- Closes the propeller end of a 53.9 mm pod, and carries the shaft's seals, its thrust bearings and the duct's struts.
- Datum: the seam with the motor tube. Ahead of it the tube is bored 51 mm for 9 mm, then threaded M50 x 1 to 14.5 mm. Coil heads start at 14 mm. Two 48 x 1.5 O-rings seal the joint.
- Two 608 bearings (22 mm across) lie from 8.5 mm aft to 5.5 mm ahead. A disc held by three M3 screws on a 34 mm circle clamps them. A 0.8 mm circlip on the shaft lies against their aft side.
- The 8 mm shaft runs in two 8 x 16 x 5 lip seals with circlips, and grease between them.
- Four 5 mm rods at 90 degrees, 21 mm aft, stand on floors 15.3 mm from the axis, with 6 mm M4 studs below.
- A 23 mm propeller hub turns 34 mm aft.
- 98 N either way, 49 N through the rods, sea water at 30 m. 500 a year.

Nearly every fit that matters meets here, so I turn the housing from 6061 bar. The bearing seat, inner seal seat and spigot come from one chucking, which keeps the shaft in line with the motor. It is anodised against the sea.

The bearings rest on a shoulder bored 18 mm and stand 0.3 mm proud of the inner face, so that the disc clamps them. Two 608s may be 0.24 mm narrow together, which leaves 0.06 mm, so the seat's depth of 13.7 mm must be held to ±0.05 mm. The seals press in from opposite sides of a grease chamber, 10 mm across and 9 mm long. Neither seal passes the fill port that opens into it. The chamber is narrower than the seals because the rods' tapped holes end 6.2 mm from the axis, which leaves 1.2 mm of metal.

Each rod gets a close 5 mm socket, 5 mm deep, under a flat spot face, so its thread carries no bending. The outside curves from 53.9 down to 29 mm to lead water into the propeller. The spigot's grooves leave 1.2 mm for a 1.5 mm ring, a 20% squeeze. Three pockets between the screws take out weight.

CAD program (build123d, mm):

```python
"""Tail housing."""

import math
from build123d import *

BREAK = 0.3  # broken edges
LEAD_IN = 0.5  # chamfer of seats and spigots
PITCH = {3: 0.5, 4: 0.7, 6: 1.0}  # ISO coarse threads
POINT = 140  # drills' point angle
STRUTS, STRUT_AT, STRUT_D = 4, 51, 5  # STRUT_AT and TAIL_AT are distances from the duct's exit face toward the motor
STRUT_SEAT_D, STRUT_SEAT_R = 7.5, 20.3  # spot faces on the tail cone
SOCKET_L = 5
STUD_M = 4
SOCKET_THREAD = 7.1
POD_D = 53.9
TAIL_AT, TAIL_END_D = 39, 29
TAIL_L = 33
JOINT_M, JOINT_BORE, JOINT_PLAY = 50, 51, 0.06
GROOVE_W = 2.1
GROOVE_DEPTH = 1.2
GROOVE_LAND = 1.2
SPIGOT_L, SPIGOT_BORE, RELIEF_L, SPIGOT_NECK_D = 14, 44, 2, 48.5
GROOVES = [GROOVE_LAND + k * (GROOVE_W + GROOVE_LAND) for k in range(2)]
SEALING_L = GROOVES[-1] + GROOVE_W + GROOVE_LAND
RING_LEAD_L, RING_LEAD_H = 0.8, 0.3  # 20 degree lead-in for O-rings and lip seals
SHAFT_D = 8
SEAL_D, SEAL_W = 16, 5
BORE_CLIP_EDGE = 1.2
BORE_CLIP_GROOVE_D = 16.8
BORE_CLIP_SLOT = 1.1
CHAMBER_D, CHAMBER_L = 10, 9  # a seal is pressed in from each side of it, so neither passes the port
SEAL_FROM = BORE_CLIP_EDGE + BORE_CLIP_SLOT
CHAMBER_FROM = SEAL_FROM + SEAL_W
SEAL_TO = CHAMBER_FROM + CHAMBER_L + SEAL_W
SEAL_BORE_TO = SEAL_TO + SEAL_FROM
PORT_ANGLE, PORT_M, PORT_SEAT_D, PORT_SEAT_R, PORT_D, PLUG_L = 45, 4, 9.5, 18.3, 2, 6
TAIL_BEARING = (SHAFT_D, 12.5, 22, 7)  # 608
SHOULDER_D, CLIP_ROOM = 18, 0.9
BEARING_FROM = SEAL_BORE_TO + CLIP_ROOM
BEARING_NIP = 0.3  # the outer rings stand proud by more than their widths stray, so the retainer clamps them
TAIL_FLOOR = BEARING_FROM + 2 * TAIL_BEARING[3] - BEARING_NIP
RETAINER_PCD = 34
RETAINER_SCREWS = 3
RETAINER_M = 3
RETAINER_THREAD = 6.5
POCKET_R, POCKET_W, POCKET_ARC, POCKET_L = 17, 7, 70, 14  # lightening pockets between the screws
BASE = (Align.CENTER, Align.CENTER, Align.MIN)
TOP = (Align.CENTER, Align.CENTER, Align.MAX)


def radial(angle, radius, z):
    """A plane at that radius, facing outward."""
    out = Vector(1, 0, 0).rotate(Axis.Z, angle)
    return Plane(out * radius + Vector(0, 0, z), x_dir=(0, 0, 1), z_dir=out)


def drilled_depth(m, thread):
    return thread + 2 * PITCH[m]


def tapped_hole(m, thread):
    """A blind tapped hole, from z = 0 downward."""
    core, depth = (m - PITCH[m]) / 2, drilled_depth(m, thread)
    with BuildPart(mode=Mode.PRIVATE) as hole:
        with BuildSketch(Plane.XZ):
            Polygon((0, 0), (0, -depth - core / math.tan(math.radians(POINT / 2))), (core, -depth), (core, -thread), (m / 2, -thread), (m / 2, 0), align=None)
        revolve(axis=Axis.Z)
    return hole.part


def spigot_outline(shoulder, way):
    """The male half of a housing joint as (radius, z), from its shoulder to its end; way is +1 or -1 along z."""
    land, groove = (JOINT_BORE - JOINT_PLAY) / 2, JOINT_BORE / 2 - GROOVE_DEPTH
    neck, crest = SPIGOT_NECK_D / 2, JOINT_M / 2
    points = [(land, 0)]
    for z in GROOVES:
        points += [(land, z), (groove, z), (groove, z + GROOVE_W), (land, z + GROOVE_W)]
    points += [(land, SEALING_L - BREAK), (land - BREAK, SEALING_L), (neck, SEALING_L), (neck, SEALING_L + RELIEF_L), (crest, SEALING_L + RELIEF_L)]
    points += [(crest, SPIGOT_L - (crest - neck)), (neck, SPIGOT_L), (SPIGOT_BORE / 2 + BREAK, SPIGOT_L), (SPIGOT_BORE / 2, SPIGOT_L - BREAK)]
    return [(r, shoulder + way * z) for r, z in points]


def seal_seat_outline(mouth, way):
    """A shaft seal's seat as (radius, z), from its mouth past the circlip's groove to the chamber; both edges that the seal's rim meets have a lead-in."""
    seal, groove = SEAL_D / 2, BORE_CLIP_GROOVE_D / 2
    points = [(seal + RING_LEAD_H, 0), (seal, RING_LEAD_L), (seal, BORE_CLIP_EDGE), (groove, BORE_CLIP_EDGE), (groove, SEAL_FROM),
              (seal + RING_LEAD_H, SEAL_FROM), (seal, SEAL_FROM + RING_LEAD_L), (seal, CHAMBER_FROM), (CHAMBER_D / 2, CHAMBER_FROM)]
    return [(r, mouth + way * z) for r, z in points]


def tail_section():
    """z = 0 is the end that faces the propeller, and z runs ahead; the brief's datum, the seam with the motor tube, is at z = 33."""
    pod, end, seat = POD_D / 2, TAIL_END_D / 2, TAIL_BEARING[2] / 2
    ogive_r = ((TAIL_L - BREAK) ** 2 + (pod - end) ** 2) / (2 * (pod - end))
    with BuildSketch(mode=Mode.PRIVATE) as section:
        with BuildLine():
            RadiusArc((end, 0), (pod, TAIL_L - BREAK), -ogive_r)
            Polyline((pod, TAIL_L - BREAK), (pod - BREAK, TAIL_L), *spigot_outline(TAIL_L, 1), (SPIGOT_BORE / 2, TAIL_FLOOR),
                     (seat + LEAD_IN, TAIL_FLOOR), (seat, TAIL_FLOOR - LEAD_IN), (seat, BEARING_FROM), (SHOULDER_D / 2, BEARING_FROM),
                     (SHOULDER_D / 2, SEAL_BORE_TO), *seal_seat_outline(SEAL_BORE_TO, -1), *seal_seat_outline(0, 1)[::-1], (end, 0))
        make_face()
    return section.sketch


with BuildPart() as tail:
    revolve(Plane.XZ * tail_section(), Axis.Z)
    with Locations(*[radial(360 * k / STRUTS, STRUT_SEAT_R, STRUT_AT - TAIL_AT) for k in range(STRUTS)]):
        Cylinder(STRUT_SEAT_D / 2, POD_D / 2, align=BASE, mode=Mode.SUBTRACT)
        Cylinder(STRUT_D / 2, SOCKET_L, align=TOP, mode=Mode.SUBTRACT)
        Cone(STRUT_D / 2, STRUT_D / 2 + BREAK, BREAK, align=TOP, mode=Mode.SUBTRACT)
        with Locations((0, 0, -SOCKET_L)):
            add(tapped_hole(STUD_M, SOCKET_THREAD), mode=Mode.SUBTRACT)
    with Locations(radial(-PORT_ANGLE, PORT_SEAT_R, STRUT_AT - TAIL_AT)):  # fill and test port
        Cylinder(PORT_SEAT_D / 2, POD_D / 2, align=BASE, mode=Mode.SUBTRACT)
        add(tapped_hole(PORT_M, PLUG_L + BREAK), mode=Mode.SUBTRACT)
        Cylinder(PORT_D / 2, PORT_SEAT_R, align=TOP, mode=Mode.SUBTRACT)
    with Locations((0, 0, TAIL_FLOOR)):
        with PolarLocations(RETAINER_PCD / 2, RETAINER_SCREWS):
            add(tapped_hole(RETAINER_M, RETAINER_THREAD), mode=Mode.SUBTRACT)
    with BuildSketch(Plane.XY.offset(TAIL_FLOOR)):
        for k in range(RETAINER_SCREWS):
            SlotArc(Edge.make_circle(POCKET_R, start_angle=-POCKET_ARC / 2, end_angle=POCKET_ARC / 2).rotate(Axis.Z, 360 * (k + 0.5) / RETAINER_SCREWS), POCKET_W)
    extrude(amount=-POCKET_L, mode=Mode.SUBTRACT)

result = tail.part
```
